- The shaft of a 750 W servo motor: 7.2 N m peak, 5,000 rpm, 1,280 N across the pinion at −25.3.
- All stations in mm from the motor's mounting face, rearward positive.
- Pinion: 10.035 mm shank for a press fit in a 10 mm socket, 13 mm long, teeth ending at −19.6.
- Flywheel disc: 19 mm bore, −10 to −3.4, fitted from the front.
- Oil seal: 20 mm lip, −2.8 to 2.2.
- Front bearing 20 × 42 × 12 at 4; rear bearing 17 × 35 × 10 at 74.5.
- Rotor core: 22 mm bore, 21.4 to 69.4, with a key tab 3.1 mm wide reaching in to 9.7 mm from the axis.
- Brake hub: 16 mm bore, 84.5 to 92.6. The brake behind it has a 16 mm hole.
- Resolver rotor: 10 mm bore, 118.5 to 132, with a 3 × 3 × 8 key in line with the core's tab and an M8 × 0.75 nut.
- Needed: 6,000 a year.

Many neighbours share this shaft, so the order in which they go on sets its steps. The largest diameter is a 25 mm shoulder between front bearing and rotor core. From there every seat gets smaller toward its own end, and even the 18.9 mm nose collar passes through the disc's bore.

- 42CrMo4, turned from bar, is strong enough and can be hardened locally where the seal runs. Bearing and press seats are ground.
- Bending is highest under the front bearing: 1,280 N × 35.3 mm over 785 mm³ is 58 MPa. The 16 mm neck round the pinion's socket sees 55 MPa and has 0.5 mm fillets.
- The socket is 15 mm deep, so the 13 mm shank never bottoms.
- Disc and hub seats are 0.035 mm oversize for a cold press fit.
- The 19.2 mm waist lies level with the core keyway's floor, so the cutter runs out there. Both keyways face one way and are milled in one set-up.
- The seats are ground between centres and the finished rotor is guided into the motor between them; a plain tail would give the rear centre no hold. So the tail's end face has a 60° centre hole with a 2 mm pilot, 4 mm deep, and a 4.25 mm mouth, which fits within the 6.8 mm that the thread's chamfer leaves. For grinding, the front centre is a 90° one, to match the chamfer of the pinion's socket.

The part in build123d (millimetres):

```python
"""Shaft."""

import math
from functools import cache
from build123d import *

LEAD_IN = 0.3
PRESS_FIT = 0.035  # pinion, inertia disc and brake hub go on cold; both faces are ground, h6 and H6, and the loosest seat holds twice its torque
BEARING_FIT = 0.01  # k5 journals
GLUE_GAP = 0.03
FRONT_BEARING, FRONT_BEARING_AT = (20, 42, 12, 27, 0.6), 4  # 6004; it floats in a steel liner, H6, where an O-ring keeps it from creeping
REAR_BEARING = (17, 35, 10, 22.8, 0.3)
REAR_BEARING_AT = 74.5
SHANK_D = 10
DISC_AT = -10
DISC_BORE = 19
DISC_HUB_L = 6.6
NOSE_AT, COLLAR_D, COLLAR_L, NECK_D, NECK_L, NECK_R = -19.6, 18.9, 3.3, 16, 5.7, 0.5
SOCKET_DEEP = 15
SHOULDER_D, CORE_BORE, KEY_W, KEY_DEEP = 25, 22, 3.2, 1.5
WAIST_AT, WAIST_D, TAIL_D = 70, 19.2, 14
SENSOR_KEY, SENSOR_KEY_L, SENSOR_KEY_DEEP, SENSOR_KEY_AT = 3, 8, 1.8, 124.5  # DIN 6885 A, in line with the core's keyway
THREAD_D = 8
RELIEF_D = 6.8
RELIEF_AT = 130.8
RELIEF_W = 1.5
TAIL_AT = 136.5
CENTRE_D, CENTRE_MOUTH_D, CENTRE_DEEP, CENTRE_ANGLE = 2, 4.25, 4, 60  # centre hole of the tail; the pilot clears the centre's point
STATOR_SHEET, STATOR_SHEETS, STACK_AT = 0.35, 128, 23
STACK_L = STATOR_SHEET * STATOR_SHEETS
STACK_MID_AT = STACK_AT + STACK_L / 2
ROTOR_SHEET = 0.5
ROW_SHEETS = 45
KEY_PLAY = 0.1
RING_T = 1.52
ROW_L = ROTOR_SHEET * ROW_SHEETS
CORE_AT = STACK_MID_AT - ROW_L
HUB_BORE = 16
HUB_L = 8.1
HUB_AT = REAR_BEARING_AT + REAR_BEARING[2]
SENSOR_BORE = 10
SENSOR_AT = 118.5
POINT = 140
UP = (Align.CENTER, Align.CENTER, Align.MIN)


def slope(degrees):
    return math.tan(math.radians(degrees))


def half_section(*points):
    """A section to revolve about Z: (diameter, z), or (diameter, z, radius) where the corner is rounded."""
    with BuildSketch(Plane.XZ) as section:
        Polygon(*[(d / 2, z) for d, z, *_ in points], align=None)
        for d, z, radius in (p for p in points if len(p) == 3):
            fillet(section.vertices().sort_by_distance((d / 2, z, 0))[0], radius)
    return section.sketch


@cache
def drilled(d, deep, thread=0, thread_deep=0):
    """A blind hole along +Z that ends in the drill's point, with its thread at the major diameter."""
    mouth = [(thread, 0), (thread, thread_deep), (d, thread_deep)] if thread else [(d, 0)]
    with BuildPart() as hole:
        revolve(half_section((0, 0), *mouth, (d, deep), (0, deep + d / 2 / slope(POINT / 2))), Axis.Z)
    return hole.part


def shaft_steps():
    """The shaft from nose to tail: (diameter, station where that step ends)."""
    return {"collar": (COLLAR_D, NOSE_AT + COLLAR_L), "neck": (NECK_D, NOSE_AT + COLLAR_L + NECK_L),
            "disc": (DISC_BORE + PRESS_FIT, DISC_AT + DISC_HUB_L), "front": (FRONT_BEARING[0] + BEARING_FIT, FRONT_BEARING_AT + FRONT_BEARING[2]),
            "shoulder": (SHOULDER_D, CORE_AT - RING_T), "core": (CORE_BORE - 2 * GLUE_GAP, WAIST_AT), "waist": (WAIST_D, REAR_BEARING_AT),
            "rear": (REAR_BEARING[0] + BEARING_FIT, HUB_AT - 0.2), "hub": (HUB_BORE + PRESS_FIT, HUB_AT + HUB_L + 0.3), "tail": (TAIL_D, SENSOR_AT),
            "sensor": (SENSOR_BORE - 0.02, RELIEF_AT), "relief": (RELIEF_D, RELIEF_AT + RELIEF_W), "thread": (THREAD_D, TAIL_AT)}


steps, start, outline = shaft_steps(), NOSE_AT, []
for d, end in steps.values():
    outline += [(d, start), (d, end)]
    start = end
with BuildPart() as shaft:
    revolve(half_section((0, NOSE_AT), *outline, (0, TAIL_AT)), Axis.Z)

    def rims(*places):
        return [e for e in shaft.edges().filter_by(GeomType.CIRCLE) if any(abs(2 * e.radius - d) + abs(e.arc_center.Z - z) < 0.005 for d, z in places)]

    fillet(rims((NECK_D, steps["collar"][1]), steps["neck"]), NECK_R)
    chamfer(rims((COLLAR_D, NOSE_AT), (steps["disc"][0], steps["neck"][1]), (steps["front"][0], steps["disc"][1]),
                 steps["core"], steps["hub"], steps["rear"], steps["sensor"]), LEAD_IN)
    chamfer(rims(steps["thread"]), 2 * LEAD_IN)
    with Locations((0, 0, NOSE_AT)):  # socket of the pinion
        add(drilled(SHANK_D, SOCKET_DEEP), mode=Mode.SUBTRACT)
        Cone(SHANK_D / 2 + 2 * LEAD_IN, SHANK_D / 2, 2 * LEAD_IN, align=UP, mode=Mode.SUBTRACT)
    # Centre hole of the tail, for grinding and for guiding the rotor in
    cone_end, pilot_end = TAIL_AT - (CENTRE_MOUTH_D - CENTRE_D) / 2 / slope(CENTRE_ANGLE / 2), TAIL_AT - CENTRE_DEEP
    revolve(half_section((0, TAIL_AT), (CENTRE_MOUTH_D, TAIL_AT), (CENTRE_D, cone_end), (CENTRE_D, pilot_end),
                         (0, pilot_end - CENTRE_D / 2 / slope(POINT / 2))), Axis.Z, mode=Mode.SUBTRACT)
    with BuildSketch(Plane.YZ.offset(CORE_BORE / 2 - KEY_DEEP + KEY_PLAY)):  # keyway of the rotor core
        SlotCenterPoint((0, (steps["shoulder"][1] + WAIST_AT + KEY_W) / 2), (0, steps["shoulder"][1]), KEY_W)
    extrude(amount=SHOULDER_D / 2, mode=Mode.SUBTRACT)
    with BuildSketch(Plane.YZ.offset(SENSOR_BORE / 2 - SENSOR_KEY_DEEP)):  # keyway of the resolver
        with Locations((0, SENSOR_KEY_AT)):
            SlotOverall(SENSOR_KEY_L, SENSOR_KEY, rotation=90)
    extrude(amount=SENSOR_KEY, mode=Mode.SUBTRACT)

result = shaft.part
```
